This is the upright of a table-top plant stand, and it also hides the wiring. Datum: its lower end at z = 0; headings run anticlockwise.

The foot sits 24.5 mm deep in a solvent socket for 1-1/4 inch schedule 40 pipe. Three shelves clamp round a 42.2 mm outside and are slid along and swung by hand. Their tops start at z 44, 140 and 206, facing 35°, 210° and 35°. The top shelf should be able to rise by about 65 mm, but must not come off by accident.

Two 1.5 mm wires for each shelf's soil probe come up from below and leave above that shelf. Their plug, 2.5 x 5.1 x 14 mm, must go back inside, and about 150 mm of spare lead for each of the lower two is stored there. All pots on one side bend the upright with 1.4 N m. It gets wet. Five a year.

Socket and clamps both call for 1-1/4 inch pipe, so I use the stock article in PVC. It does not rust and cements straight into the socket. With a 3.6 mm wall the plain pipe sees 1.4 N m / 3,900 mm³ = 0.4 MPa, so strength leaves ample room for holes. The 35 mm bore stores the spare leads.

The length is 282 mm. The lead holes are at z 103, 175 and 257, each above its shelf and facing nearly the same way. They are 11 mm across, so the plug passes easily. Each goes through one wall only, which leaves the far side whole.

At z 277, 5 mm below the top, a hole is tapped M3 for a stop screw. Its head lets the top shelf rise 68 mm and then catches it. From 45 mm up, that shelf covers its own lead hole: its lead must first be unplugged, drawn back inside and led out over the open top, which at z 282 is still 8 mm above the shelf at its highest. Sawing, then drilling and tapping in a V-jig, is all the work needed.

The model, in CadQuery:

```python
"""Mast, with its lower end at z = 0. MAST_TOP, STOP_Z and the heights in LEAD_HOLES are measured from the table, MAST_Z = 137 below that end."""

from math import cos, radians, sin
import cadquery as cq

PIPE_D, PIPE_WALL, MAST_L, MAST_TOP = 42.2, 3.6, 282, 419  # 1-1/4 inch schedule 40
MAST_Z = MAST_TOP - MAST_L
LEAD_HOLE = 11
LEAD_HOLES = [(240, 29), (312, 209), (394, 45)]  # height and heading
STOP_Z = 414
STOP_HEADING = 100
STOP_D = 3


def polar(r, angle):
    return r * cos(radians(angle)), r * sin(radians(angle))


MAST_HOLES = [*((z, heading, LEAD_HOLE) for z, heading in LEAD_HOLES), (STOP_Z, STOP_HEADING, STOP_D)]

mast = cq.Workplane("XY").circle(PIPE_D / 2).circle(PIPE_D / 2 - PIPE_WALL).extrude(MAST_L)
for z, heading, d in MAST_HOLES:
    plane = cq.Plane(origin=(0, 0, z - MAST_Z), xDir=(0, 0, 1), normal=(*polar(1, heading), 0))
    mast = mast.cut(cq.Workplane(plane).circle(d / 2).extrude(PIPE_D))

result = mast
```
